One carrier for engine, generator and pump, about 46 kg, so the set goes in as a unit. Datum: below the crank, at the engine's take-off face; x aft, y right, in mm.

All feet stand level and take M8 from below. Engine: x ±81, y −98 and −32. Generator: x ±60, y 172 and 237. Pump: x −314 and −214, y 120 and 220; it must slide 25 forward and 15 aft to tension its belt.

Four rubber mounts, 45 high with M10 studs, stand on the hull's floor at (−310, −145), (70, −145), (−155, 242) and (98, 235). Guards and a pipe stay need M6 threads at (−330, 16), (−275, 16), (−268, 256), (−232, 256), (92, 35) and (92, 111).

Room: x −380 to 145, y −250 to 340. Oil, heat, vibration. 300 a year.

All the feet share one level, so a single flat plate keeps crank, generator and belt in line. I use S235 of 4.76 mm, 485 × 465 mm, cut by laser with every hole in one go; only the seats for the six M6 clinch nuts are drilled, for their closer fit.

A flat plate on four soft mounts would flex with the engine. Two edges are therefore bent down into lips 28 mm high, which make it more than ten times as stiff lengthwise. They point down because the top must stay clear for the machines, and they still end about 22 mm above the hull's floor, so the mounts can work.

The pump stands on four slots 9 mm wide, 40 mm between their end centres, which give its 25 mm forward and 15 aft. The other feet have 9 mm holes and the mounts 11 mm. It is powder coated, with the seats masked.

The part in CadQuery (millimetres):

```python
"""Engine tray. z = 0 is its top face; the brief's datum lies at x = -440, y = 20."""

import cadquery as cq

STOUT = 4.76
BEND_R = 6
CLEAR = {4: 4.5, 5: 5.5, 6: 6.6, 8: 9, 10: 11, 12: 13.5, 16: 17.5, 20: 21}
CLINCH = {4: (5.4, 7.9, 2), 5: (6.4, 8.7, 2), 6: (8.7, 11, 4)}  # self-clinching nuts: hole, body, height
RUBBER_AT = [(-750, -125), (-370, -125), (-595, 262), (-342, 255)]
TRAY_X, TRAY_Y, TRAY_LIP = (-800, -315), (-165, 300), 28
ENGINE_X = -440
ENGINE_Y = 20
PUMP_X = -724
PUMP_Y = 190
GENERATOR_Y = 162
ENGINE_FEET = [(x, y) for x in (-81, 81) for y in (-98, -32)]
GENERATOR_FEET = [(x, y) for x in (-60, 60) for y in (30, 95)]
PUMP_FEET = [(x, y) for x in (-30, 70) for y in (-50, 50)]
PUMP_TRAVEL = (-25, 15)
STAY_SCREWS = [(-708, 276), (-672, 276)]
GUARD_SCREWS = [(-770, 36), (-715, 36)]
HOOD_SCREWS = [(-348, 55), (-348, 131)]
TRAY_NUTS = GUARD_SCREWS + STAY_SCREWS + HOOD_SCREWS


def pump_slots(body, width):
    """Along the pump's travel, at its four feet."""
    points = [(PUMP_X + x + sum(PUMP_TRAVEL) / 2, PUMP_Y + y) for x, y in PUMP_FEET]
    return body.pushPoints(points).slot2D(PUMP_TRAVEL[1] - PUMP_TRAVEL[0] + width, width).cutBlind(-STOUT)


(x0, x1), (y0, y1) = TRAY_X, TRAY_Y
inside = (
    cq.Workplane("XY")
    .box(x1 - x0, y1 - y0 - 2 * STOUT, TRAY_LIP - STOUT, centered=False)
    .edges("|X and >Z")
    .fillet(BEND_R)
    .translate((x0, y0 + STOUT, -TRAY_LIP))
)
tray = (
    cq.Workplane("XY")
    .box(x1 - x0, y1 - y0, TRAY_LIP, centered=False)
    .edges("|X and >Z")
    .fillet(BEND_R + STOUT)
    .translate((x0, y0, -TRAY_LIP))
    .cut(inside)
)
tray = tray.pushPoints(RUBBER_AT).hole(CLEAR[10])
tray = tray.pushPoints(
    [(ENGINE_X + x, ENGINE_Y + y) for x, y in ENGINE_FEET]
    + [(ENGINE_X + x, GENERATOR_Y + y) for x, y in GENERATOR_FEET]
).hole(CLEAR[8])
tray = tray.pushPoints(TRAY_NUTS).hole(CLINCH[6][0])
tray = pump_slots(tray, CLEAR[8])  # the pump slides here to tension the belt

result = tray
```
